A robot hand's palm folds about a steel rod, so that a knock on the fingers does no harm. At each end of the hinge, one part must anchor the rod to the palm frame and guide a finger's tendon over it. All distances are from the rod's axis.

- Rod: 4 mm, which must not turn in this part.
- Frame: a pocket 5.6 mm wide, from 4.9 mm ahead to 1.9 mm behind, with its floor 6.8 mm down. A screw comes up through the floor 2.7 mm ahead.
- The neighbouring hinge barrel begins 4.4 mm from this part's middle. It carries the folding plate and has 0.2 mm of play on the rod.
- The folding plate's rear face is 6 mm ahead and reaches 3.2 mm up. It must stop after 20°.
- Tendon: 1.6 mm, rising from behind at 45° and leaving forward, nearly level. It pulls up to 37 N and sometimes goes slack.
- 80 a year.

The tendon has to cross the rod without rubbing on steel or jumping off when slack. I run it in a groove 4.4 mm wide, round a core of 2.9 mm radius that encloses the rod. A strap 1.4 mm thick closes the groove above and leaves 2.2 mm of height for the 1.6 mm cord.

Turning through 45°, the tendon presses with 2 × 37 × sin 22.5° = 28 N, which PA12 bears easily. Sintering forms the strap and groove in one piece. Tumbling smooths only the outside, as its stones don't get under the strap, so a strip of fine abrasive cloth is drawn through the groove to smooth the cord's path.

The eye is 8 mm long, which leaves 0.4 mm to the barrel. Its rod hole is printed at 3.77 mm and reamed to 3.97 mm, so it grips. The front is cut back at 20°, for the folding plate to come to rest flat against it. The cheeks beside the groove carry this slant up to 4.9 mm, where it is 4.6 mm ahead and 6.7 mm from the axis, so it overlaps the plate's face by 0.7 mm. A slant that ended 3.0 mm up would overlap it by only 0.08 mm, and the barrel's play of 0.1 mm to each side would let the plate ride past. With the taller cheeks, that play still lets the plate go about 2° too far.

A foot 5.4 mm wide fills the frame's pocket and takes a 2.2 mm thread-forming screw from below.

The part in build123d (millimetres):

```python
"""Hinge eye. At each end of the hinge, with a groove for a tendon and a strap over it."""

import math
from build123d import *

REAMED = -0.03
STOCK = 0.2  # a reamed hole in nylon is drawn as it is printed, so much under its finished size
TIGHT = STOCK - REAMED
TAP_PILOT = 1.7
HINGE_X = -75
BARREL_R = 4.8
HINGE_EYE_L = 8
ROD_D = 4
HINGE_BEND = 20
STOP_Z = 4.9  # the cheeks carry the slanted front up to here, so that the plate can't ride past it
GROOVE_R, GROOVE_W, STRAP_Z = 2.9, 4.4, (5.1, 6.5)
EYE_FOOT, EYE_FOOT_W = (-4.8, 1.8, -6.8), 5.4  # front, rear and sole of an eye's foot
SEAM_X = HINGE_X - 6
ADD = Mode.ADD
CUT = Mode.SUBTRACT


def outline(plane, corners):
    """A face through corners (u, v) or (u, v, radius)."""
    face = Face(Wire.make_polygon([c[:2] for c in corners]))
    for u, v, *radius in corners:
        if radius:
            face = face.fillet_2d(radius[0], [min(face.vertices(), key=lambda p: math.hypot(p.X - u, p.Y - v))])
    return plane.location * face


def rectangle(u0, u1, v0, v1, *radius):
    return [(u0, v0, *radius), (u1, v0, *radius), (u1, v1, *radius), (u0, v1, *radius)]


def prism(plane, corners, start, end, mode=ADD):
    """An outline on the plane, extruded along its normal from start to end."""
    extrude(outline(plane.offset(start), corners), amount=abs(end - start), dir=plane.z_dir * math.copysign(1, end - start), mode=mode)


def side(corners, y0, y1, mode=ADD, at=Location()):
    prism(Plane(at * Plane.XZ.location), corners, -y0, -y1, mode)


def plan(corners, z0, z1, mode=ADD, at=Location()):
    prism(Plane(at), corners, z0, z1, mode)


def block(x0, x1, y0, y1, z0, z1, mode=ADD, at=Location()):
    plan(rectangle(x0, x1, y0, y1), z0, z1, mode, at)


def boss(start, end, d, mode=ADD, at=Location(), end_d=None):
    """A cylinder, or with end_d a cone, from one point to another."""
    way = Vector(end) - Vector(start)
    foot = Plane(start, z_dir=way)
    add(at * (Solid.make_cone(d / 2, end_d / 2, way.length, foot) if end_d else Solid.make_cylinder(d / 2, way.length, foot)), mode=mode)


def hole(start, end, d, at=Location(), end_d=None):
    boss(start, end, d, CUT, at, end_d)


def add_knuckle(crown):
    """A knuckle of the hinge on its foot. Its slanted front stops the folding plate."""
    y, (front, rear, sole) = HINGE_EYE_L / 2, EYE_FOOT
    boss((0, -y, 0), (0, y, 0), 2 * BARREL_R)
    side([(3, 0), *crown, (-2.6, STOP_Z), (-5.8, STOP_Z), (-5.8, 0), (-4, -2)], -y, y)
    block(front, rear, -EYE_FOOT_W / 2, EYE_FOOT_W / 2, sole, -1)
    block(-20, SEAM_X - HINGE_X, -y, y, -10, 10, CUT, Rot(0, HINGE_BEND, 0))


def add_knuckle_holes():
    y, (front, rear, sole) = HINGE_EYE_L / 2, EYE_FOOT
    hole((0, -y, 0), (0, y, 0), ROD_D - TIGHT)
    for s in (1, -1):
        hole((0, s * y, 0), (0, s * (y - 0.4), 0), ROD_D + 0.8, end_d=ROD_D - TIGHT)
    hole(((front + rear) / 2 - 1.2, 0, sole), ((front + rear) / 2 - 1.2, 0, sole + 5), TAP_PILOT)


y, rear = HINGE_EYE_L / 2, EYE_FOOT[1]
with BuildPart() as eye:
    add_knuckle([(3, STRAP_Z[1], 1.2), (-2.6, STRAP_Z[1], 0.6)])
    side([(-7, -0.5), (0, -0.5), (rear, -3), (rear, -7), (7, -7), (7, STRAP_Z[0]), (-2.7, STRAP_Z[0], 1.2), (-2.7, 8), (-7, 8)], -GROOVE_W / 2, GROOVE_W / 2, CUT)
    boss((0, -y, 0), (0, y, 0), 2 * GROOVE_R)
    add_knuckle_holes()

result = eye.part
```
